The pilot's landing camera needs a home under the nose of our camera aircraft. It is a 14 mm round bullet, 24 mm long, with its lead at the back, and it looks forward and 20° down. Take the centre of its front face as datum. On the centreline the pod's painted underside lies 7 mm below the datum at 124 mm behind it, 2 above at 74 behind, 16 above at 24 behind and 41 above at 36 ahead. Across, the pod is nearly elliptical, with half widths of 119, 108, 92 and 67 mm at those stations, all 112 mm above the datum. The lead enters the pod by a slot 44 × 24 mm, centred 49 mm behind. A turning turret begins 180 mm behind. Expect 22 m/s of air, showers and sun. The camera must come out for service. We need 150 a year.

The load is only air: about 300 Pa at 22 m/s on some 20 cm² is 0.6 N. What matters is a shape that fits a doubly curved belly and holds the camera at its angle. At 150 a year I print it in ASA, which stands sun.

The outside is a smooth loft, 54 mm at its widest, that fades into the pod behind. Its upper side is cut to the pod's own surface with 0.15 mm left for glue. A flat face, square to the camera's axis, closes the front, and the part is printed standing on it.

The camera sits in a 14.2 mm bore. The first 18 mm behind the face are left as a block, which holds it straight. Behind that the blister is hollow with 2.5 mm walls, so the last 6 mm of the camera lie free, and its lead runs back and up into the slot. A little silicone keeps the camera in, and lets go for service.

CAD program (CadQuery, mm):

```python
"""Chin blister.

While it is built, x runs forward from the wing's leading edge, and heights are given from the ground.
The finished part has the brief's datum as its origin. Its z points out of the front face along the
camera's axis, so the part lies below z = 0 and is turned over to print.
"""

import math
import cadquery as cq

BOND = 0.15  # glue line under a skin
SLIP = 0.1  # play a side in a bonded or sliding seat
POD_Z = 404
POD_LEAN = 0.02
POD_ROWS = (
    (-705, 49, 355, 453, 2, 2),
    (-680, 50, 354, 454, 2, 2),
    (-600, 79, 329, 497, 2.2, 2.2),
    (-510, 106, 302, 545, 2.4, 2.6),
    (-385, 128, 282, 591, 2.6, 3.6),
    (-290, 137, 277, 605, 2.6, 4.6),
    (-200, 140, 277, 605, 2.6, 4.6),
    (-70, 140, 277, 602, 2.6, 4.4),
    (0, 140, 277, 588, 2.6, 3.3),
    (80, 140, 277, 584, 2.6, 2.7),
    (240, 140, 277, 591, 2.6, 2.4),
    (340, 136, 277, 591, 2.6, 2.3),
    (430, 129, 279, 585, 2.5, 2.2),
    (500, 119, 285, 569, 2.4, 2.15),
    (550, 108, 294, 548, 2.3, 2.1),
    (600, 92, 308, 519, 2.2, 2.05),
    (660, 67, 333, 481, 2.1, 2),
    (700, 47, 356, 454, 2, 2),
    (725, 30, 374, 434, 2, 2),
)
POD_STATIONS = (-705, -690, -675, -650, *range(-620, 661, 40), 685, 705, 725)
CHIN_X, CHIN_Z, CHIN_DIP, CHIN_BORE, CHIN_CAMERA_L = 624, 292, 20, 14, 24


def blend(rows, x):
    """The row at x, on curves that pass through the given rows and never overshoot them."""
    def slope(i, column):
        before, after = ((rows[j + 1][column] - rows[j][column]) / (rows[j + 1][0] - rows[j][0]) for j in (max(i - 1, 0), min(i, len(rows) - 2)))
        return 2 * before * after / (before + after) if before * after > 0 else 0
    k = min(max(sum(row[0] <= x for row in rows) - 1, 0), len(rows) - 2)
    step = rows[k + 1][0] - rows[k][0]
    t = (x - rows[k][0]) / step
    return [(1 + 2 * t) * (1 - t) ** 2 * rows[k][c] + t * t * (3 - 2 * t) * rows[k + 1][c] + step * t * (1 - t) * ((1 - t) * slope(k, c) - t * slope(k + 1, c))
            for c in range(1, len(rows[0]))]


def hull_point(x, turn, up):
    half, bottom, top, full_below, full_above = blend(POD_ROWS, x)
    high, full = (top - POD_Z, full_above) if up > 0 else (POD_Z - bottom, full_below)
    reach = (abs(math.cos(turn)) ** full + abs(math.sin(turn)) ** full) ** (-1 / full)
    rise = high * reach * math.sin(turn)
    return cq.Vector(x, (half - POD_LEAN * rise) * reach * math.cos(turn), rise)


def hull_normal(x, turn, up, tiny=1e-3):
    around = hull_point(x, turn + tiny, up) - hull_point(x, turn - tiny, up)
    along = hull_point(x + tiny, turn, up) - hull_point(x - tiny, turn, up)
    return around.cross(along).normalized()


def quarter(x, depth, side, up):
    """A quarter of the hull's section, depth under its surface, from the widest line to the crown or keel."""
    steps, points = 10, []
    for k in range(steps + 1):
        turn = k * math.pi / 2 / steps
        normal = hull_normal(x, turn, up)
        point = hull_point(x, turn, up) - cq.Vector(0, normal.y, normal.z) * (depth / (1 - normal.x ** 2))
        points.append(cq.Vector(x, side * point.y if k < steps else 0, up * point.z if k else 0))
    ways = [
        cq.Vector(0, -side * POD_LEAN, up) * (points[1] - points[0]).Length,
        cq.Vector(0, -side, 0) * (points[-1] - points[-2]).Length,
    ]
    return cq.Edge.makeSpline(points, tangents=ways, parameters=list(range(steps + 1)), scale=False)


def hull_ring(x, depth):
    return cq.Wire.assembleEdges([quarter(x, depth, side, up) for side, up in ((1, 1), (-1, 1), (-1, -1), (1, -1))])


def pod_body(depth):
    return cq.Workplane(obj=cq.Solid.makeLoft([hull_ring(x, depth) for x in POD_STATIONS]))


def window(x, y0, y1, z0, z1, radius):
    """A rounded rectangle between its sides, across the pod at x."""
    outline = cq.Wire.makePolygon([cq.Vector(x, y, z) for y, z in ((y0, z0), (y1, z0), (y1, z1), (y0, z1))], close=True)
    return outline.fillet2D(radius, outline.Vertices())


CHIN_CAMERA = cq.Location((CHIN_X, 0, CHIN_Z - POD_Z), (0, 1, 0), 90 + CHIN_DIP)


def chin_form(depth):
    sections = [
        window(x, depth - half, half - depth, bottom + depth - POD_Z, 345 - POD_Z, radius * (half - depth) / half)
        for x, half, bottom, radius in ((506, 14, 283, 2), (540, 23, 277, 13), (580, 27, 274, 21), (640, 20, 274, 16))
    ]
    return cq.Workplane(obj=cq.Solid.makeLoft(sections))


camera = cq.Workplane(cq.Plane(CHIN_CAMERA))
hollow = (
    chin_form(2.5)
    .cut(cq.Workplane("YZ", origin=(540, 0, 0)).rect(200, 400).extrude(-100))
    .cut(camera.workplane(offset=-18).rect(300, 300).extrude(100))
)
blister = (
    chin_form(0)
    .cut(camera.rect(300, 300).extrude(100))
    .cut(pod_body(-BOND))
    .cut(hollow)
    .cut(camera.circle(CHIN_BORE / 2 + SLIP).extrude(-CHIN_CAMERA_L))
)

# The camera's place becomes the origin, so that the slanted face lies on the printer's bed.
result = cq.Workplane(obj=blister.val().moved(CHIN_CAMERA.inverse))
```
